On a glue head, an air slide must lean about a pin. Your plate joins the two.

Datum: pin axis; y back, z up, head upright.

- The pin comes from the left, with a seat 8 mm across and 9.4 long. Plate and pin must turn as one.
- The air slide lies on the plate's right face, filling y -28 to 7 and z 39.5 to 110.5. Its M5 threads are at y -21, z 50 and 84.
- Air fittings stand out of its left side at z 100 and reach down to z 95.
- Two position switches lie in its left grooves at y -12 and -3, starting at z 40 and 80. They must be set with the plate in place.
- Fixed 5 mm dowels at (y 14.2, z 7.2) and (10.9, -7.4) must stop the plate at 22° needle forward and 3° back.

A crash turns it with 2.9 N m. 300 a year.

The dowels fix the rear edge. A straight edge 8 mm behind the pin meets one dowel at 22° and the other at 3°, so the plate is its own stop.

It is milled from 10 mm aluminium 6061-T6. Outline, window, pin bore and screw holes come from one set-up with the right face down, so the bore stands square to the face that the slide lies on. The thickness covers the 9.4 mm pin seat and lets the M5 heads sink in.

The top ends at z 93, just under the air fittings. A 14 mm window from z 36 to 88 opens onto both switch grooves. Below the slide the plate narrows to 22 mm around the pin, with a 10 mm fillet at the inner corner.

The pin is pressed in. Only then is the 3 mm cross hole drilled and reamed through both, so that it lines up, and a spring pin driven in. The crash loads each end of that pin with 2.9 / 0.008 = 363 N, or about 80 MPa on its hollow section, modest for spring steel.

The model, in CadQuery:

```python
"""Cylinder plate."""

import cadquery as cq

CLEARANCE = {3: 3.4, 4: 4.5, 5: 5.5, 6: 6.6}
COUNTERBORE = {3: (6.2, 3.2), 4: (7.5, 4.2), 5: (9.5, 5.2)}
LEAD_IN = 0.4

PIN_SEAT_D = 8
CROSS_PIN_D = 3
CYLINDER_PLATE_T, CYLINDER_PLATE_REAR, CYLINDER_PLATE_NOSE = 10, 8, -14
CYLINDER_PLATE_FILLET = 10
CYLINDER_PLATE = [(CYLINDER_PLATE_REAR, -12), (CYLINDER_PLATE_REAR, 93), (-28, 93), (-28, 30), (CYLINDER_PLATE_NOSE, 12),
                  (CYLINDER_PLATE_NOSE, -12)]  # y, z
CYLINDER_SCREWS = [(-21, z) for z in (50, 84)]  # the air slide's side threads, M5
CYLINDER_GROOVES = (-12, -3)
PISTON_Z = 43
REED_WINDOW_W = 14  # the reed switches are seen and set through the cylinder plate
REED_WINDOW = [(sum(CYLINDER_GROOVES) / 2, z) for z in (PISTON_Z, 81)]

counterbore_d, counterbore_depth = COUNTERBORE[5]
window_y = REED_WINDOW[0][0]
window_bottom, window_top = REED_WINDOW[0][1], REED_WINDOW[1][1]

plate = cq.Workplane("YZ").polyline(CYLINDER_PLATE).close().extrude(CYLINDER_PLATE_T)

# screw holes and pin seat, with lead-ins on the left face
plate = (
    plate
    .pushPoints(CYLINDER_SCREWS).circle(CLEARANCE[5] / 2).cutBlind(CYLINDER_PLATE_T)
    .pushPoints(CYLINDER_SCREWS).circle(counterbore_d / 2).cutBlind(counterbore_depth)
    .pushPoints([(0, 0)]).circle(PIN_SEAT_D / 2).cutBlind(CYLINDER_PLATE_T)
    .faces("<X").edges("%CIRCLE").chamfer(LEAD_IN)
)

plate = plate.edges(
    cq.selectors.NearestToPointSelector((CYLINDER_PLATE_T / 2, *CYLINDER_PLATE[4]))
).fillet(CYLINDER_PLATE_FILLET)

reed_window = (
    cq.Workplane("YZ")
    .pushPoints([(window_y, (window_bottom + window_top) / 2)])
    .slot2D(window_top - window_bottom + REED_WINDOW_W, REED_WINDOW_W, 90)
    .extrude(CYLINDER_PLATE_T)
)
cross_hole = (
    cq.Workplane("XZ", origin=(CYLINDER_PLATE_T / 2, CYLINDER_PLATE_NOSE, 0))
    .circle(CROSS_PIN_D / 2)
    .extrude(CYLINDER_PLATE_NOSE - CYLINDER_PLATE_REAR)
)

result = plate.cut(reed_window).cut(cross_hole)
```
